Four of these carry a sideboard, 1,200 a year, and the buyer fits them by hand. Each meets the flat underside of a batten, 62 mm wide and 297 mm above the floor, where a bought M8 × 60 hanger bolt stands 24 mm out of the leg's top and turns into a nut in the batten. Its even share of the loaded weight is about 280 N downward, and it takes 100 N sideways at the floor when the loaded sideboard is dragged, in a heated room.

Dragging is the hard case: 100 N × 297 mm gives 30 Nm at the top. The bolt alone should not take that in bending, so the leg ends in a flat shoulder 40 mm across that is drawn tight against the batten. The bolt then works in tension, at about 30 Nm / 20 mm = 1.5 kN, and its hold in the end grain has to be tested.

I choose beech, turned on the lathe and lacquered. At the shoulder the bending stress is 30,000 / 6,283 = 4.8 N/mm², little for beech. The moment falls towards the floor, so the leg can taper to 20 mm, in one long arc that starts parallel to the axis. A 2 mm rounding keeps the foot's edge from splintering.

The pilot hole is 6 mm wide and 38 deep, for 36 mm of the bolt.

The part in FreeCAD (millimetres):

```python
"""Leg. Its shoulder lies on z = 0; the taper is one long arc."""

import math

import FreeCAD as App
import Part
from FreeCAD import Vector

UNDERSIDE = 313
STUD_L = 60
STUD_OUT = 24
LEG_TOP_D, LEG_FOOT_D, LEG_FOOT_R = 40, 20, 2
BATTEN_T = 16
LEG_L = UNDERSIDE - BATTEN_T
STUD_PILOT = 6
STUD_PILOT_DEEP = STUD_L - STUD_OUT + 2

# The taper leaves the shoulder vertically, so its arc is centred on z = 0
inset = (LEG_TOP_D - LEG_FOOT_D) / 2
taper_r = (inset**2 + LEG_L**2) / (2 * inset)
taper_x = LEG_TOP_D / 2 - taper_r

# Angle down the taper at which the foot rounding begins
foot_angle = math.asin((LEG_L - LEG_FOOT_R) / (taper_r - LEG_FOOT_R))
foot_x = taper_x + (taper_r - LEG_FOOT_R) * math.cos(foot_angle)


def on_taper(angle):
    return Vector(taper_x + taper_r * math.cos(angle), 0, -taper_r * math.sin(angle))


# Halfway round the foot rounding
mid_angle = (foot_angle + math.pi / 2) / 2
foot_mid = Vector(
    foot_x + LEG_FOOT_R * math.cos(mid_angle),
    0,
    -(LEG_L - LEG_FOOT_R) - LEG_FOOT_R * math.sin(mid_angle),
)

top_centre = Vector(0, 0, 0)
shoulder = Vector(LEG_TOP_D / 2, 0, 0)
taper_end = on_taper(foot_angle)
foot_edge = Vector(foot_x, 0, -LEG_L)
foot_centre = Vector(0, 0, -LEG_L)

profile = Part.Wire([
    Part.LineSegment(top_centre, shoulder).toShape(),
    Part.Arc(shoulder, on_taper(foot_angle / 2), taper_end).toShape(),
    Part.Arc(taper_end, foot_mid, foot_edge).toShape(),
    Part.LineSegment(foot_edge, foot_centre).toShape(),
    Part.LineSegment(foot_centre, top_centre).toShape(),
])
leg = Part.Face(profile).revolve(Vector(0, 0, 0), Vector(0, 0, 1), 360)
pilot = Part.makeCylinder(STUD_PILOT / 2, STUD_PILOT_DEEP, Vector(0, 0, -STUD_PILOT_DEEP))

result = leg.cut(pilot)
Part.show(result)
```
